Two box-shaped bed walls of a laser cutter double as fume ducts, each 161 mm wide and 536 mm high inside, and each has to be closed 20 mm behind its front end. Fine metal dust settles on the duct's floor, because the air moves at only about 4 m/s, and must be raked or sucked out from this end over a length of 3.2 m. A bought rubber plug shuts the way in: it snaps into a 125 mm hole in 12 mm plate, its flange is 139 mm across, and its knob stands out 18 mm. Yearly need: 240.

The closure must be tight in use and open for cleaning, with no door to build. A laser-cut S235 plate, 161 x 536 mm, fills the duct's section and is welded in all round. It also ties the two wall plates together at their front ends. The plug's groove fixes the thickness at 12 mm and the hole at 125 mm.

The hole sits as low as the plug allows, since the dust lies on the floor. Its centre is 78 mm up, which puts the lower edge 15.5 mm above the floor. The plug's flange then ends 78 - 69.5 = 8.5 mm above it, and that strip is left for the weld.

Across the duct the hole is central, with 11 mm beside the flange on either hand. The plate is therefore symmetrical, and one cut part closes both walls.

The model, in CadQuery:

```python
"""Front bulkhead, drawn in its place in the far wall, from the machine's datum: x runs along the bed, y across it, z up.

The wall's front end lies at x = -20, and the duct's floor at z = 204.
"""

import cadquery as cq

PLATE = 12
WALL_Y = (915, 1100)
WALL_Z = (204, 740)
BOX_Y = (WALL_Y[0] + PLATE, WALL_Y[1] - PLATE)
FRONT_BULKHEAD_X = -46
CLEAN_OUT_D, CLEAN_OUT_Z = 125, 282  # a rake or a suction lance reaches each duct from the front

MIDDLE_Y = sum(BOX_Y) / 2

bulkhead = (
    cq.Workplane("YZ", origin=(FRONT_BULKHEAD_X - PLATE / 2, 0, 0))
    .moveTo(MIDDLE_Y, sum(WALL_Z) / 2)
    .rect(BOX_Y[1] - BOX_Y[0], WALL_Z[1] - WALL_Z[0])
    .moveTo(MIDDLE_Y, CLEAN_OUT_Z)
    .circle(CLEAN_OUT_D / 2)
    .extrude(PLATE)
)

result = bulkhead
```
